We need the toothed part that lifts a microscope's stage. It sits on the back of a vertical steel slide and is driven by a steel pinion: 23 teeth, module 0.5, 20° pressure angle, 12 mm wide. The pinion's axis is 20 mm behind the slide's back face.

The part reaches the pinion through an upright slot in a fixed plate. The slot is 10 mm wide and 74 mm long overall, with round ends, and centred on the pinion's height. Travel is 15 mm each way from there, and this part must end it against the slot. The slide has two 3.4 mm holes, 20 mm apart on its centre line, counterbored from the front.

The stage weighs about 20 N. A user may force the knob with 1 N m against the stop, which is 1,000 / 5.75 = 174 N at the teeth. Light grease, indoor use, 4,000 a year.

The pinion's pitch radius is 5.75 mm, so the pitch line must lie 20 - 5.75 = 14.25 mm from the slide. That fixes the depth. The back face is ground, because it sets the mesh.

I make the bar 8 mm wide, which leaves 1 mm each side in the slot. Its corners then meet the round ends 35 mm from the slot's middle. A 40 mm length gives 35 - 20 = 15 mm of travel each way, with no separate stop.

A form cutter mills the 25 gaps, one pitch at a time, and they reach almost 4 mm past the pinion's centre at either end of travel. Brass runs well against the steel pinion. At 174 N, a tooth sees about 174 / (0.5 x 8 x 0.48) = 90 MPa, which it can bear.

Two M3 threads in the back face, 7 mm deep and 20 mm apart, take screws from the slide's front and leave the toothed side clear.

The model, in build123d:

```python
"""Focus rack."""

from math import pi, radians, tan
from build123d import *

AFT = (-1, 0, 0)
SIDES, CUT = (1, -1), Mode.SUBTRACT
MODULE, BACKLASH, PRESSURE_ANGLE = 0.5, 0.05, 20  # all gears and racks
PITCH = {2: 0.4, 2.5: 0.45, 3: 0.5, 4: 0.7, 5: 0.8}


def holes(d, depth, along, places, **more):
    return [dict(at=at, along=along, d=d, depth=depth, **more) for at in places]


def tapped(size, depth, along, places):
    return holes(size - PITCH[size], depth + 3 * PITCH[size], along, places, tap=size, tap_depth=depth)


COLUMN_FRONT = -99
GUIDE_DEPTH = 6
GUIDE_FLOOR = COLUMN_FRONT - GUIDE_DEPTH
FOCUS_X = -125
FOCUS_TEETH = 23
FOCUS_R = MODULE * FOCUS_TEETH / 2
RACK_LENGTH = 40
FOCUS_RACK = (RACK_LENGTH, GUIDE_FLOOR - FOCUS_X - FOCUS_R + MODULE, 8)  # length, depth, width
RACK_TAPS = tapped(3, 7, AFT, [(FOCUS_RACK[1] - MODULE, s * 10, 0) for s in SIDES])


def turned(*outline, mode=Mode.ADD):
    """Revolves an outline of (diameter, z) about Z; a third number rounds that corner."""
    with BuildSketch(Plane.XZ) as section:
        figure([(d / 2, *rest) for d, *rest in outline])
    revolve(section.sketch, Axis.Z, mode=mode)


def figure(corners):
    """A polygon in the open sketch; a third number rounds that corner."""
    with BuildSketch() as flat:
        Polygon(*[c[:2] for c in corners], align=None)
        for x, y, r in (c for c in corners if len(c) == 3):
            fillet(flat.vertices().sort_by_distance((x, y, 0))[0], r)
    add(flat.sketch)


def oblong(x0, x1, y0, y1, *r):
    return [(x0, y0, *r), (x1, y0, *r), (x1, y1, *r), (x0, y1, *r)]


def prism(corners, start, end, draft=0, plane=Plane.XY, mode=Mode.ADD, blend=0):
    """Extrudes a polygon from start to end along the plane's normal; it narrows by the draft, and blend rounds its far edges."""
    with BuildSketch(plane.offset(start)) as section:
        figure(corners)
    solid = extrude(section.sketch, end - start, taper=draft, mode=Mode.PRIVATE).solid()
    if blend:
        solid = solid.fillet(blend, solid.faces().sort_by(Axis((0, 0, 0), plane.z_dir * (end - start)))[-1].edges())
    add(solid, mode=mode)


def block(x0, x1, y0, y1, z0, z1, mode=Mode.ADD):
    prism(oblong(x0, x1, y0, y1), z0, z1, mode=mode)


def drill(table):
    """Cuts a table of holes, with their points, threads, countersinks and counterbores."""
    cutters = []
    for h in table:
        d, depth = h.get("ream", h["d"]), h["depth"]
        mouth = [(d, -1)]
        if "tap" in h or "seat" in h:
            wide, deep = h.get("seat") or (h["tap"], h["tap_depth"])
            mouth = [(wide, -1), (wide, deep), (d, deep)]
        if "countersink" in h:
            mouth = [(h["countersink"], -1), (h["countersink"], 0), (d, (h["countersink"] - d) / 2)]
        with BuildPart() as cutter:
            turned((0, -1), *mouth, (d, depth), (0, depth + 0.3 * d))
        cutters.append(Plane(h["at"], z_dir=h["along"]).location * cutter.part)
    add(cutters, mode=CUT)


def rack_gaps(length):
    return 2 * int(length / (2 * pi * MODULE) - 0.5) + 1


def rack(length, depth, width):
    """A rack along Y, its pitch line at x = 0 and its teeth toward -X."""
    block(-MODULE, depth - MODULE, -length / 2, length / 2, -width / 2, width / 2)
    half = [(x, (pi * MODULE / 2 + BACKLASH) / 2 - x * tan(radians(PRESSURE_ANGLE))) for x in (-1.2 * MODULE, 1.25 * MODULE)]
    with BuildSketch() as gaps:
        with GridLocations(0, pi * MODULE, 1, rack_gaps(length)):
            Polygon(*[(x, -y) for x, y in half], *half[::-1], align=None)
    extrude(gaps.sketch, width, both=True, mode=CUT)


with BuildPart() as p:
    rack(*FOCUS_RACK)
    drill(RACK_TAPS)

result = p.part
```
